This bracket hangs a small tilting camera under a drone's nose. Make it for 500 aircraft a year, one each.

Use the camera's flat back as x = 0, with x positive to the rear; z = 0 is the roof of the tunnel above it, and y = 0 the middle.

The camera housing is 58 mm wide and reaches from z = -8 to -78. It has M3 threads in its back at y = ±17, z = -22 and -50, each 8 mm deep. With its tilting head it weighs 0.16 kg.

Two M3 x 16 screws go up through the roof at x = 23, y = ±20. The tunnel is 92 mm wide at the roof, flares outward by 38 degrees a side going down, and ends behind at x = 41.

Allow for a 3 g stop, which is about 5 N on the camera, plus rotor vibration, sun and spray. The rotors turn at 2600 rpm (43 Hz) in loaded hover and 3800 rpm (63 Hz) at full thrust.

An angle is the natural form: a flange under the roof and a plate down the camera's back. I mould it in ASA and draw it along x, so that plate, ribs and flange all release. Only the two flange screw holes need a slide.

The plate is 2.5 mm thick. Ribs 7 mm deep face the camera, and their front edges lie on its back. They stiffen the plate against vibration without the thick section of a solid bar. They are 2.2 mm thick at the root and up to 3.6 mm round the rim, though, against the plate's 2.5 mm, so shallow sink marks will show on its rear face, where they do no harm. Tubes at the four camera screws carry the clamping straight through, and an M3 x 16 screw from behind leaves 6.5 mm in the camera.

The flange is 3.5 mm thick at the plate, tapers to 3.1 mm and runs back to x = 30, 7 mm past its screws. Even the bare plate would see only about 5 MPa in a 3 g stop, so stiffness decides, not strength. There a plain flange would fall short, bare for the 13.5 mm between plate and screws. With ASA at 2200 MPa it would give about 2200 x 213 mm⁴ / 13.5 mm = 35 N m per radian, and the camera has about 0.0011 kg m² about it, so it would nod at about 28 Hz, or up to twice that where the roof backs the flange. The rotors' 43 Hz lies in between and would shake the picture. So the flange has four gussets under it, at y = ±14 and ±26, each 2 mm thick at the plate, 12 mm deep and running from the plate to the flange's end. They raise the 213 mm⁴ to about 5000 mm⁴, which makes the flange over twenty times as stiff, at about 810 N m per radian. The 6.5 mm of ribbed plate between them and the upper camera screws gives about 2200 x 1580 mm⁴ / 6.5 mm = 530 N m per radian. The two in series give 320, so on a stiff roof the camera nods at about 85 Hz, above the rotors' 63 Hz at full thrust. The roof's own give isn't in that sum and lowers it, so tap the first camera once it hangs in its nose: it must ring above 63 Hz. Each rotor has two blades, though, and they pass at twice its speed: 87 Hz in loaded hover, and less as the load is sprayed. That can still shake the picture, so watch it in flight from full to empty as well. The gussets clear all the screw heads and release along x. Two flat wings reach 60 mm from the middle, inside the tunnel's flared sides.

CAD program (build123d, mm):

```python
"""Camera bracket. A ribbed plate under a flange; moulded along x. The brief's datum (x = 0, z = 0) lies at x = -363, z = 468 here."""

import math
from build123d import *

CLEAR = {3: 3.4, 4: 4.5, 5: 5.5, 6: 6.6, 8: 8.4}  # clearance holes
WALL, DRAFT = 2.5, 1.5  # mouldings
TUNNEL_Z = 468
BRACKET_X, BRACKET_W, BRACKET_FOOT, BRACKET_SCREWS, GIMBAL_SCREWS = -356, 68, 392, (-340, 20), [(y, z) for y in (-17, 17) for z in (418, 446)]
BRACKET_WINGS = [(44, 467), (61, 445, 2), (40, 428, 4)]


def tan(degrees):
    return math.tan(math.radians(degrees))


def oblong(x0, x1, y0, y1, r=0):
    return [(x0, y0, r), (x1, y0, r), (x1, y1, r), (x0, y1, r)]


def outline(corners, plane=Plane.XY, z=0, inset=0):
    """A face through corners (x, y) or (x, y, radius), moved in by inset, z above the plane."""
    points = [Vector(c[0], c[1], z) for c in corners]
    turn = math.copysign(1, sum(a.cross(b).Z for a, b in zip(points, points[1:] + points[:1])))
    runs = []
    for k, p in enumerate(points):
        a, b = (p - points[k - 1]).normalized(), (points[(k + 1) % len(points)] - p).normalized()
        bend = math.atan2(a.cross(b).Z, a.dot(b))
        p = p + Vector(0, 0, turn).cross(a + b) * (inset / (1 + a.dot(b)))
        r = corners[k][2] if len(corners[k]) > 2 else 0
        r = r and max(r - inset * math.copysign(1, bend * turn), 0.3)
        reach = r * math.tan(abs(bend) / 2)
        runs.append((p - a * reach, p + (b - a).normalized() * (r / math.cos(bend / 2) - r), p + b * reach) if reach > 1e-6 else (p,))
    edges = []
    for run, after in zip(runs, runs[1:] + runs[:1]):
        edges += [Edge.make_three_point_arc(*run)] if len(run) == 3 else []
        edges += [Edge.make_line(run[-1], after[0])] if (run[-1] - after[0]).length > 1e-5 else []
    return plane * Face(Wire(edges))


def drafted(corners, z0, z1, draft=DRAFT, plane=Plane.XY, inset=0):
    """The outline at z0, narrowing toward z1."""
    return Solid.make_loft([outline(corners, plane, z, inset + abs(z - z0) * tan(draft)).outer_wire() for z in (z0, z1)], True)


def rod(a, b, d, end_d=None):
    """A cylinder or cone from a to b."""
    a, b = Vector(a), Vector(b)
    plane = Plane(a, z_dir=b - a)
    return Solid.make_cone(d / 2, end_d / 2, (b - a).length, plane) if end_d else Solid.make_cylinder(d / 2, (b - a).length, plane)


def post(x, y, z0, z1, d, draft=0):
    """Upright, d across at z0, narrowing toward z1."""
    return rod((x, y, z0), (x, y, z1), d, draft and d - 2 * abs(z1 - z0) * tan(draft))


def pairs(points):
    return [(p[0], s * p[1], *p[2:]) for p in points for s in (-1, 1)]


END = Plane((0, 0, 0), (0, 1, 0), (1, 0, 0))  # sketches in (y, z); heights run along x
BRACKET_RIB = 7


def bracket_holes():
    return [post(x, y, TUNNEL_Z - 3.5, TUNNEL_Z + 40, CLEAR[3]) for x, y in pairs([BRACKET_SCREWS])]


half, front = BRACKET_W / 2, BRACKET_X - BRACKET_RIB
plan = [(-half, TUNNEL_Z), (-half + 3, BRACKET_FOOT, 5), (half - 3, BRACKET_FOOT, 5), (half, TUNNEL_Z)]
with BuildPart() as bracket:
    add(drafted(plan, BRACKET_X + WALL, front, 1, END))
    add(drafted(BRACKET_WINGS + [(-y, z, *r) for y, z, *r in BRACKET_WINGS[::-1]], BRACKET_X + WALL, BRACKET_X, 1, END))
    add(drafted(oblong(-half, half, TUNNEL_Z - 3.5, TUNNEL_Z), BRACKET_X + WALL, BRACKET_SCREWS[0] + 7, 0.6, END))
    # Gussets, 12 deep under the flange, keep the camera from nodding with the rotors
    add([drafted(oblong(y - 1, y + 1, TUNNEL_Z - 15.5, TUNNEL_Z - 2), BRACKET_X + WALL, BRACKET_SCREWS[0] + 7, 0.6, END) for y in (-26, -14, 14, 26)])
    for z0, z1, edge in ((395, 417, 28.5), (419, 445, 29.6), (447, 465, 31)):
        add([drafted(oblong(y0, y1, z0, z1, 1), front, BRACKET_X, 1, END) for y0, y1 in ((-edge, -18), (-16, -1), (1, 16), (18, edge))], mode=Mode.SUBTRACT)
    add([rod((front, y, z), (BRACKET_X + 1, y, z), 7.2, 7.6) for y, z in GIMBAL_SCREWS])
    add([rod((front, y, z), (BRACKET_X + WALL, y, z), 3.4, 3.6) for y, z in GIMBAL_SCREWS] + bracket_holes(), mode=Mode.SUBTRACT)

result = bracket.part
```
